This shaft carries the rotor of a 70 mN m stepper motor. All lengths are from its output tip.

- Pinion: 5 mm bore, 4.5 mm over a flat, first 11 mm; 14 N sideways at 5.5 mm.
- Ball bearings: 5 mm bore, 4 mm wide, at 11 to 15 and 21.5 to 25.5 mm, pressed on; inner rings 6.1 mm across.
- Two steel cores with 50 teeth each, pressed on from opposite ends, at 15.45 to 18.45 and 19.55 to 21.05 mm. Bores are 5.98 mm, +0.01/0, with a flat 2.59 mm from the axis and a tooth centred on it. At their inner faces the bores open to 6.4 mm.
- The cores' teeth must end up half a tooth apart.
- Between the cores, a brittle ring magnet, 7.1 mm bore and 1 mm thick, glued on both faces. It may take no press force, and the shaft must not lead its flux from core to core.

The motor's back face is at 26.8 mm. 50,000 a year.

The magnet rules out magnetic steel, which would lead flux from core to core. Stainless 303 is non-magnetic and turns freely. Bending is slight: 14 N x 7.5 mm at the front bearing's middle is 105 N mm, under 10 MPa in a 5 mm journal.

A collar, 7 x 1.1 mm, stands between the cores. Both are pressed against it, so the 1 mm magnet around it feels no force and keeps 0.1 mm for two glue lines.

The core seats are 6 mm, ground to h5, which makes the cores 0.005 to 0.02 mm tight. Each seat has a flat 2.6 mm from the axis. The two flats stand 90° apart: 90 / 7.2 = 12.5 teeth, which gives the half-tooth offset. They stop 0.1 mm short of the collar, inside the bores' eased mouths.

The seats' outer ends are the bearings' shoulders. The journals are 5.004 mm for a light press, and the output end is 5 mm to take the pinion. Total length is 25.8 mm.

The part in CadQuery (millimetres):

```python
"""Shaft."""

import cadquery as cq

SHEET = 0.5
STACK_FRONT, STACK_SHEETS = 4, 14  # the stator's sheets; depths without SHAFT_OUT are from the motor's mounting face, 11.5 behind the tip
STACK_LENGTH = STACK_SHEETS * SHEET
STACK_REAR = STACK_FRONT + STACK_LENGTH
RING_SHEETS = 3
CORE_SEAT_D, CORE_FLAT = 6, 2.6  # the flat is measured from the axis
REAR_FLAT_TURN = -90  # twelve and a half teeth from the front flat: this sets the cores half a tooth apart
COLLAR_D, COLLAR_T = 7, 1.1  # it takes the press force, and leaves the magnet two glue lines
MIDDLE = STACK_FRONT + STACK_LENGTH / 2
COLLAR_FRONT, COLLAR_REAR = MIDDLE - COLLAR_T / 2, MIDDLE + COLLAR_T / 2
SHAFT_D, SHAFT_OUT = 5, 11.5
OVER_FLAT, FLAT_LENGTH, TIP_CHAMFER = 4.5, 11, 0.6
SHAFT_LENGTH, TAIL_CHAMFER = 25.8, 0.3
JOURNAL_D = SHAFT_D + 0.004  # k5, ground; the output end is h6
BEARING_W = 4
BEARING_EDGE = 0.15
BEARING_GAP = 0.5  # the cores' seats run on by 0.05 less than this, and their ends are the bearings' shoulders
FRONT_BEARING = STACK_FRONT - BEARING_GAP - BEARING_W
REAR_BEARING = STACK_REAR - RING_SHEETS * SHEET + BEARING_GAP
CORE_SEAT = (SHAFT_OUT + FRONT_BEARING + BEARING_W, SHAFT_OUT + REAR_BEARING)  # from the tip
COLLAR = (SHAFT_OUT + COLLAR_FRONT, SHAFT_OUT + COLLAR_REAR)
FLAT_RUN_OUT = 0.1  # the flats end short of the collar, inside the cores' eased mouths
CORE_FLATS = ((CORE_SEAT[0], COLLAR[0] - FLAT_RUN_OUT), (COLLAR[1] + FLAT_RUN_OUT, CORE_SEAT[1]))
LEAD_IN, SEAT_LEAD_IN = 0.3, 0.1


def shaft_profile():
    """Corners (r, z) from the tip: output end, front journal, front seat, collar, rear seat, rear journal."""
    (front, rear), journal, seat = CORE_SEAT, JOURNAL_D / 2, CORE_SEAT_D / 2
    return [(SHAFT_D / 2, 0), (SHAFT_D / 2, FLAT_LENGTH), (journal, FLAT_LENGTH + BEARING_EDGE), (journal, front),
            (seat - SEAT_LEAD_IN, front), (seat, front + LEAD_IN), (seat, COLLAR[0]), (COLLAR_D / 2, COLLAR[0]),
            (COLLAR_D / 2, COLLAR[1]), (seat, COLLAR[1]), (seat, rear - LEAD_IN), (seat - SEAT_LEAD_IN, rear), (journal, rear), (journal, SHAFT_LENGTH)]


flats = [(0, OVER_FLAT - SHAFT_D / 2, 0, FLAT_LENGTH), (0, CORE_FLAT, *CORE_FLATS[0]), (REAR_FLAT_TURN, CORE_FLAT, *CORE_FLATS[1])]
shaft = (
    cq.Workplane("XZ")
    .polyline([(0, 0), *shaft_profile(), (0, SHAFT_LENGTH)])
    .close()
    .revolve(360, (0, 0, 0), (0, 1, 0))
    .faces("<Z").edges().chamfer(TIP_CHAMFER)
    .faces(">Z").edges().chamfer(TAIL_CHAMFER)
)
for turn, height, start, end in flats:
    shaft = shaft.cut(
        cq.Workplane("XY")
        .box(SHAFT_D, SHAFT_D, end - start, centered=(True, False, False))
        .translate((0, height, start))
        .rotate((0, 0, 0), (0, 0, 1), turn)
    )

result = shaft
```
